An arm that lifts a furnace barrel swings on this upright pin, which rides up and down a column between two sliding shoes. From the pin's foot, the lower shoe holds it from 0 to 36 mm and the upper from 598 to 668 mm, both in 90 mm bores; the arm's two bronze bushes, of 90 mm bore, run on it from 96 to 196 and from 496 to 596 mm. The arm's moment is 21 kN m, while its weight goes into the lower shoe by a separate thrust bearing. The pin must stay fast in both shoes and draw the upper one along against about 5 kN of friction. It is greased, is lowered in from above, and 300 a year are needed.

Bending and wear decide it. The middles of the shoes' bores are 615 mm apart, so each takes 21 / 0.615 = 34 kN. At the lower bush, 128 mm from the middle of the lower bore, that makes 4.4 kN m, or 61 MPa in a 90 mm pin. Each bush presses with 52 kN, which is 5.8 MPa on its 90 x 100 mm.

I turn the pin from C45, 673 mm long, grind it to 0.08 mm under 90 for the running play, and hard-chrome it. At 18 mm from the foot an M16 thread runs in crosswise, for a screw through the lower shoe. At 633 mm a 16 mm cross hole takes a pin through the upper shoe, so that both shoes move together; 5 kN shears that pin with only 12 MPa. An M12 thread in the top takes an eye bolt for lowering it in.

The part in OpenSCAD (millimetres):

```openscad
// Hook shaft. The hook arm's king pin: screwed in the lower shoe, and pinned in the upper.

$fn = 192;
eps = 0.01;

// Threads: [size, depth, pitch, tap drill]
EYE_THREAD = [12, 21, 1.75, 10.2];  // for a DIN 580 eye bolt
FOOT_THREAD = [16, 32, 2, 14];
GUIDE_PIN_D = 16;
SHAFT_D = 90;
SHAFT_PLAY = 0.08;
SHAFT_CHAMFER = 2;
TORQUE_TOP = -60;
HOOK_HUB_H = 500;
SHOE_H = 70;
SHOE_FLOOR = 34;
SHOE_Z = [TORQUE_TOP - SHOE_H, HOOK_HUB_H + 2];
SHAFT_FOOT = SHOE_Z[0] + SHOE_FLOOR;
SHOE_PIN_Z = SHOE_Z[1] + SHOE_H / 2;
SHAFT_L = SHOE_Z[1] + SHOE_H + 5 - SHAFT_FOOT;
FOOT_SCREW_Z = 18;
FOOT_SCREW_ANGLE = 45;

// A hole from the origin up along z, open at the origin.
module drill(diameter, depth) {
    translate([0, 0, -eps])
        cylinder(d = diameter, h = depth + eps);
}

// Blind threads, drilled three pitches deeper.
module tap(thread) {
    drill(thread[0], thread[1]);
    drill(thread[3], thread[1] + 3 * thread[2]);
}

module shaft_blank(length) {
    r = (SHAFT_D - SHAFT_PLAY) / 2;
    c = SHAFT_CHAMFER;
    rotate_extrude()
        polygon([
            [0, 0], [r - c, 0], [r, c],
            [r, length - c], [r - c, length], [0, length]
        ]);
}

module lift_shaft(length, top_thread) {
    difference() {
        shaft_blank(length);
        translate([0, 0, length])
            rotate([180, 0, 0])
                tap(top_thread);
    }
}

module foot_thread() {
    translate([0, 0, FOOT_SCREW_Z])
        rotate([0, 0, FOOT_SCREW_ANGLE])
            translate([-SHAFT_D / 2, 0, 0])
                rotate([0, 90, 0])
                    tap(FOOT_THREAD);
}

difference() {
    lift_shaft(SHAFT_L, EYE_THREAD);
    foot_thread();
    translate([-SHAFT_D / 2, 0, SHOE_PIN_Z - SHAFT_FOOT])
        rotate([0, 90, 0])
            drill(GUIDE_PIN_D, SHAFT_D);
}
```
